This is the sill under the double doors at the high-voltage end of a container substation. It closes the 2,114 between two corner feet, each 140 high. The door posts, 100 deep, stand over its last 38 at both ends.

Two wind stays of 10 mm round rod lie on it while the doors are shut. Each turns on a leg that reaches 100 down into the sill, and its other end is a hook 30 long. The legs stand 699 to either side of the sill's middle and the hooks 108, all 78 behind the outer face. The shut leaves end 52 behind that face.

On the outer face, the door seals cover the top 20. Lock keepers 46 high are centred 71.5 below the top.

A gust of 500 Pa on an open leaf puts about 3 kN on its stay: 500 × 2.33 m² × 0.55 m / 0.21 m. Outdoor use; 120 a year.

The stays decide more here than the weight does: the sill must swallow a leg 100 long and still be as high as the feet. A hollow section, 100 × 140 × 5, does both. The leg ends 35 above the inside of the lower wall. I saw the section from S355 tube and weld it between the feet.

Four holes of 12 go through the upper wall only, drilled in a jig because leg and hook must both drop in. They leave the rod 2 mm of play, enough to lift a stay out by hand. In a gust the leg bears on the wall with 3,000 / (10 × 5) = 60 MPa, so the holes need no bushes.

The holes lie behind the shut leaves, out of the rain. But the stays serve with the doors open, and the feet close the sill's ends: without a drain, the rain that then falls through the holes could gather to nearly 25 litres and rust the sill from within. So two more holes of 12 go through the rear wall, 100 from the ends and centred 12 above the underside; a timber under the sill would stop them in the lower wall. Their lower edges lie 1 above the inside of the lower wall, so no more than a film of 1 stays in a level sill. The 100 depth matches the posts, whose edges stand on the sill's ends. The outer face is high enough for seal and keepers one below the other, with 28.5 between them.

CAD program (build123d, mm):

```python
"""MV sill, drawn about its middle: it runs along y, its outer face is x = -50 and its top z = 70."""

from build123d import *

RIGHT = (1, 0, 0)
BACK = (0, 1, 0)
UP = (0, 0, 1)
DOWN = (0, 0, -1)
SIDES = (-1, 1)
CUT = Mode.SUBTRACT


def row(count, pitch, middle=0):
    return [middle + (i - (count - 1) / 2) * pitch for i in range(count)]


def span(size, middle=0):
    return (middle - size / 2, middle + size / 2)


LENGTH = 6058
WIDTH = 2438
BASE_H, RAIL, INSET = 140, 100, 8  # the end frames stand INSET inside the corners
BASE_WALL = 5
CORNER_W = 162
CORNER_POST_D = 200
POST_W = 120
END_X = INSET + RAIL  # inner face of the end frames
BAY_X, BAY_W = 2035, 1750
POST_XS = row(2, BAY_W + POST_W, BAY_X)
LV_FROM = POST_XS[1] + POST_W / 2
LV_W = LENGTH - END_X - LV_FROM
LV_X = LV_FROM + LV_W / 2
END_W = WIDTH - 2 * CORNER_POST_D
OPENINGS = {"Bay": BAY_W, "LV": LV_W, "MV": END_W}
PIN_OUT = 38
PIN_OFF = 24
STAY_Y = 78
STAY_IN = 320
STAY_EYE_IN = 300
STAY_HOLE = 12
STAY_OPEN = 110
STAY_REACH = Vector(-STAY_EYE_IN - PIN_OUT, STAY_Y + PIN_OFF).rotate(Axis.Z, STAY_OPEN) + Vector(STAY_IN + PIN_OUT, -STAY_Y - PIN_OFF)
STAY_L = round(STAY_REACH.length)
DRAIN_HOLE, DRAIN_IN, DRAIN_Z = 12, 100, 12  # the drains' middles lie DRAIN_IN from the sill's ends and DRAIN_Z above its underside


def outline(points):
    """A sketch through corners (u, v) or (u, v, radius)."""
    with BuildSketch() as sketch:
        Polygon(*[p[:2] for p in points], align=None)
        for radius in sorted({p[2] for p in points if len(p) > 2}):
            corners = [Vector(p[:2]) for p in points if p[2:] == (radius,)]
            fillet([v for v in sketch.vertices() if any((Vector(v) - c).length < 1e-4 for c in corners)], radius)
    return sketch.sketch


def rect(wide, high, radius=0):
    return outline([(u * wide / 2, v * high / 2, radius)[:3 if radius else 2] for u, v in ((-1, -1), (1, -1), (1, 1), (-1, 1))])


def along(axis, sketch, start, end, mode=Mode.ADD):
    """Extrudes a sketch along "x" (drawn in y, z), "y" (in x, z) or "z" (in x, y)."""
    plane, way = {"x": (Plane.YZ, RIGHT), "y": (Plane.XZ, BACK), "z": (Plane.XY, UP)}[axis]
    extrude(Pos(Vector(way) * min(start, end)) * (plane * sketch), abs(end - start), dir=way, mode=mode)


def bosses(d, places, way, length, mode=Mode.ADD):
    with Locations([facing(p, way) for p in places]):
        Cylinder(d / 2, length, align=(Align.CENTER, Align.CENTER, Align.MIN), mode=mode)


def holes(d, places, way, depth):
    bosses(d, places, way, depth, CUT)


def hollow(axis, wide, high, wall, start, end):
    """A length of rectangular hollow section."""
    along(axis, rect(wide, high, 2 * wall), start, end)
    along(axis, rect(wide - 2 * wall, high - 2 * wall, wall), start, end, CUT)


def facing(at, way):
    """The place at a point, with its z axis along a way."""
    return Plane(origin=at, z_dir=way).location


def member(axis, wide, high, wall, length):
    """A sawn hollow section about its middle."""
    with BuildPart() as p:
        hollow(axis, wide, high, wall, *span(length))
    return p.part


def jamb_places(kind, insets, wide, z):
    """Places on a sill or a header of that width, so far inside both jambs of an opening."""
    spots = [side * (OPENINGS[kind] / 2 - inset) for side in SIDES for inset in insets]
    if kind == "MV":
        return [(STAY_Y - wide / 2, u, z) for u in spots]
    return [(u + LV_X - LENGTH / 2, STAY_Y - wide / 2, z) for u in spots]


def stay_holes(kind):
    return jamb_places(kind, (STAY_IN, STAY_IN + STAY_L), RAIL, BASE_H / 2)


def drain_holes():
    """They start inside the sill, clear of its round lower corner."""
    return [(RAIL / 2 - 2 * BASE_WALL, y, DRAIN_Z - BASE_H / 2) for y in row(2, WIDTH - 2 * CORNER_W - 2 * DRAIN_IN)]


def make_end_sill():
    return member("y", RAIL, BASE_H, BASE_WALL, WIDTH - 2 * CORNER_W)


plain = make_end_sill()
kind = "MV"

with BuildPart() as p:
    add(plain)
    holes(STAY_HOLE, stay_holes(kind), DOWN, BASE_WALL)
    holes(DRAIN_HOLE, drain_holes(), RIGHT, 3 * BASE_WALL)  # through the rear wall, as a timber lies under the lower one

result = p.part
```
